Hollow spindle of a worm-driven rotary table. Heights are from the lower bearing's underside, in mm.

- Lower bearing: 20 × 37 × 9, from 0 to 9.
- Bronze worm wheel: bore 22 H6, from 9 to 21.5, standing on that bearing's inner ring. A 2 × 6 pin enters radially through one side of its 29 mm boss at 12.
- Upper bearing: 30 × 47 × 9, from 39.5 to 48.5, pushed down against the spindle by preload.
- Table: 30 H7 socket from 49, seating at 52.5. Six M3 screws reach 5.5 deep on a 23 circle from 30°; a 2 mm dowel stands at radius 11.5, 0°, 2 proud.
- A 5 mm inductive sensor, range 1.5, looks inward at height 29.5 with its face 17.7 from the axis. It must see one clear edge per turn.
- Loads: 5 N·m torque; 390 N down; 230 N sideways at 61.5.
- At least 15 clear through the middle.

Two bearings and a gear must run true on a thin tube, so the hub is turned from C45 and its seats are ground in one holding. Reliefs 0.2 mm deep let the grinding wheel run out at each shoulder.

The 17 mm bore leaves 1.5 mm of wall at the 20 mm seat. The wheel's seat is 22.03 mm, a press of up to 0.03 mm, and ends at a 28 mm shoulder that passes downward load into the wheel. A 1.99 mm hole takes the pin, which carries the torque if the press slips.

The collar is 34 mm across: it supports the upper bearing's inner ring and passes the sensor at 0.7 mm. A notch 10 mm wide with its floor 12.5 mm from the axis opens that gap to 5.2 mm, well beyond the sensor's range.

Above the upper bearing the journal drops to 29.98 mm. The bearing slides over it freely, and the table centres on it.

The model, in OpenSCAD:

```openscad
// Hub.

$fn = 96;

HEIGHT = 43;
AXIS_Z = HEIGHT / 2;
FLOOR = 3;
EDGE = 0.3;
LEAD_IN = 0.5;
SLIP = 0.02;
MAIN = [30, 47, 9];
LOWER = [20, 37, 9];
SHIM_T = 0.5;
MAIN_Z = 43;
LOWER_Z = FLOOR + SHIM_T;
MAIN_TOP = MAIN_Z + MAIN[2];
BORE = 17;
HOLES = 6;
HUB_TOP = 56;
COLLAR_D = 34;
HUB_CIRCLE = 23;
HUB_SCREW_ANGLE = 30;
DOWEL_D = 2;
DOWEL_DEPTH = 4;
WHEEL_W = 7;
WHEEL_BORE = 22;
PRESS = 0.03;
PIN_Z = 15.5;
PIN_HOLE = DOWEL_D - 0.01;  // open at both ends, so it is reamed under size to grip the m6 pin
WHEEL_TOP = AXIS_Z + WHEEL_W / 2;
HUB_Z = LOWER_Z;
HUB_STEP = 13.2;
BARREL_D = 28;
COLLAR_Z = 28;
RELIEF_W = 0.9;
RELIEF = 0.2;
SENSOR_Z = 33;
HOME_NOTCH_W = 10;
HOME_NOTCH_FLOOR = 12.5;
HUB_TAP = 6.5;
PILOTS = [[DOWEL_D, 1.85, 0.6], [3, 2.5, 1.5]];  // diameter, core, run-out
eps = 0.01;

function rebased(corners, origin) = [for (c = corners) [c[0], c[1] - origin, c[2]]];

// Corners of the grinding relief where a seat that runs `way` along z meets its shoulder.
function seat(d, shoulder, way) =
    let (z = shoulder - way * RELIEF_W,
         corners = [[d, z, 0], [d - 2 * RELIEF, z, 0], [d - 2 * RELIEF, shoulder, 0]])
    way > 0 ? corners : [for (i = [2:-1:0]) corners[i]];

// Each corner is [diameter, z, chamfer].
HUB = rebased([
    [BORE, HUB_Z, EDGE],
    [LOWER[0], HUB_Z, LEAD_IN],
    each seat(LOWER[0], HUB_STEP, 1),
    [WHEEL_BORE + PRESS, HUB_STEP, EDGE],
    each seat(WHEEL_BORE + PRESS, WHEEL_TOP, 1),
    [BARREL_D, WHEEL_TOP, EDGE],
    [BARREL_D, COLLAR_Z, 0],
    [COLLAR_D, COLLAR_Z, EDGE],
    [COLLAR_D, MAIN_Z, EDGE],
    each seat(MAIN[0], MAIN_Z, -1),
    [MAIN[0], MAIN_TOP, 0],
    [MAIN[0] - SLIP, MAIN_TOP, 0],
    [MAIN[0] - SLIP, HUB_TOP, LEAD_IN],
    [BORE, HUB_TOP, EDGE],
], HUB_Z);

function point(corner) = [corner[0] / 2, corner[1]];

// The point at a distance from p on the way to q.
function toward(p, q, distance) = p + distance * (q - p) / norm(q - p);

module section(corners) {
    n = len(corners);
    polygon([
        for (i = [0:n - 1])
            let (p = point(corners[i]),
                 before = point(corners[(i + n - 1) % n]),
                 after = point(corners[(i + 1) % n]),
                 edge = corners[i][2])
            each edge > 0 ? [toward(p, before, edge), toward(p, after, edge)] : [p]
    ]);
}

// A tapped or reamed hole down from z = 0, with the drill's run-out under it.
module blind(d, depth) {
    pilot = [for (p = PILOTS) if (p[0] == d) p][0];
    core = pilot[1];
    run_out = pilot[2];
    rotate_extrude()
        polygon([
            [0, eps],
            [0, -depth - run_out - 0.3 * core],
            [core / 2, -depth - run_out],
            [core / 2, -depth],
            [d / 2, -depth],
            [d / 2, eps],
        ]);
}

// Places children with their z axis pointing away from the z axis.
module radial(r, angle, z) {
    rotate([0, 0, angle])
        translate([r, 0, z])
            rotate([0, 90, 0])
                children();
}

module home_notch() {
    translate([HOME_NOTCH_FLOOR, 0, 0])
        rotate([90, 0, 90])
            linear_extrude(COLLAR_D / 2)
                hull()
                    for (z = [AXIS_Z, SENSOR_Z])
                        translate([0, z - HUB_Z])
                            circle(d = HOME_NOTCH_W);
}

module hub() {
    difference() {
        rotate_extrude()
            section(HUB);

        translate([0, 0, HUB_TOP - HUB_Z]) {
            for (i = [0:HOLES - 1])
                rotate([0, 0, HUB_SCREW_ANGLE + i * 360 / HOLES])
                    translate([HUB_CIRCLE / 2, 0, 0])
                        blind(3, HUB_TAP);
            translate([HUB_CIRCLE / 2, 0, 0])
                blind(DOWEL_D, DOWEL_DEPTH);
        }

        home_notch();

        radial(0, 0, PIN_Z - HUB_Z)
            cylinder(d = PIN_HOLE, h = WHEEL_BORE);
    }
}

hub();
```
